The motor shaft of a robot joint turns this part, and it forces a thin ball bearing oval to drive a strain wave gear. Measure from the plane of the balls.

The bearing's inner ring is 45.21 in bore, Ø49 outside and 7 wide. It needs a lift of 0.30 mm at two opposite lobes and a light press. Free, it has 0.015 of radial clearance. Its cage, Ø50.7 to Ø55.9, is open on one side, hangs 4.05 below the plane and could drop out. The outer ring's edge comes in to Ø56.6 between the lobes.

The shaft is Ø14 with a DIN 6885 key 5 wide, and holds the part axially. Above, stay within 4.8 mm.

Measured gear pairs will want lifts from 0.285 to 0.315. Our grinder does round faces only. Torque is 0.9 N m, about 4 in a collision. Quantity: 12,000 a year, in grease.

An oval that can't be ground has to be milled, and milling alone won't hit a chosen lift to a few microns. So the cams are milled and gauged in seven grades, 0.005 apart, and matched to the gears. The middle grade has half axes of 22.913 and 22.313 mm. Their mean is 0.015 tight on the bearing's diameter, enough to grip without preloading the balls.

C45 bar suits the load: at 4 N m the key carries under 600 N. The body is turned first, then the oval is milled and the keyway broached, 16.3 across bore and key.

The seat is 7 long, with a chamfer that leads the round bearing on. An Ø48 shoulder stops the inner ring. Below it an Ø54 collar runs 0.65 under the cage and keeps it in, 1.3 mm clear of the outer ring. An Ø24 hub lengthens the bore to 14. Eight Ø3.5 holes lie on Ø33.

The part in build123d (millimetres):

```python
"""Cam. The oval plug of the wave generator; z = 0 is its outer face, 3.5 above the plane of the balls, and the lobes and the keyway lie on X."""

from math import cos, radians, sin
from build123d import *

SHAFT_D = 14                    # H7, for the motor shaft
KEY_W = 5                       # DIN 6885 keyway for a 14 mm shaft
KEY_DEPTH = 2.3
EDGE = 0.3                      # chamfer of outside edges
MOUTH = 0.2                     # chamfer of holes
MODULE = 0.3
WAVE = MODULE                   # lift of the cam's lobes, middle grade
WAVE_BORE = 45.21
WAVE_INNER_W = 7
WAVE_EDGE = 0.3
CAM_PRESS = 0.015               # m5 seat of the flexible bearing, on the mean of the oval's axes
CAM_SHOULDER_D, CAM_SHOULDER_H = 48, 1.2
CAM_COLLAR_D, CAM_COLLAR_H = 54, 1.3            # keeps the cage in
CAM_HUB_D, CAM_H = 24, 14
CAM_HOLES, CAM_HOLE_D, CAM_PCD = 8, 3.5, 33
CAM_HOLE_ANGLE = 180 / CAM_HOLES


def polar(r, angle):
    return r * cos(radians(angle)), r * sin(radians(angle))


def circle_of(pcd, count, start=0):
    """Hole centres, evenly spaced."""
    return [polar(pcd / 2, start + 360 * k / count) for k in range(count)]


def on_face(z, points, under=False):
    """Places for holes that go down from a top face, or up from an underside."""
    return [Location((x, y, z), (180 if under else 0, 0, 0)) for x, y in points]


def oval_axes(d, lift=WAVE):
    """Half axes of a ring of diameter d when it is sprung over the cam."""
    return d / 2 + lift, d / 2 - lift


shoulder = -WAVE_INNER_W
collar = shoulder - CAM_SHOULDER_H
back, bore, hub, rim = collar - CAM_COLLAR_H, SHAFT_D / 2, CAM_HUB_D / 2, CAM_COLLAR_D / 2
with BuildPart() as cam:
    with BuildSketch():
        Ellipse(*oval_axes(WAVE_BORE + CAM_PRESS))
    extrude(amount=shoulder)
    chamfer(cam.edges().group_by(Axis.Z)[-1], WAVE_EDGE)
    with BuildSketch(Plane.XZ):
        with BuildLine():
            Polyline((0, shoulder), (CAM_SHOULDER_D / 2, shoulder), (CAM_SHOULDER_D / 2, collar), (rim, collar), (rim, back + EDGE),
                     (rim - EDGE, back), (hub, back), (hub, EDGE - CAM_H), (hub - EDGE, -CAM_H), (0, -CAM_H), close=True)
        make_face()
    revolve(axis=Axis.Z)
    with Locations(on_face(0, [(0, 0)]) + on_face(-CAM_H, [(0, 0)], under=True)):
        CounterSinkHole(bore, bore + WAVE_EDGE, counter_sink_angle=90)
    with Locations(on_face(0, circle_of(CAM_PCD, CAM_HOLES, CAM_HOLE_ANGLE))):
        CounterSinkHole(CAM_HOLE_D / 2, CAM_HOLE_D / 2 + MOUTH, counter_sink_angle=90)
    with BuildSketch():
        Rectangle(bore + KEY_DEPTH, KEY_W, align=(Align.MIN, Align.CENTER))
    extrude(amount=-CAM_H, mode=Mode.SUBTRACT)

result = cam.part
```
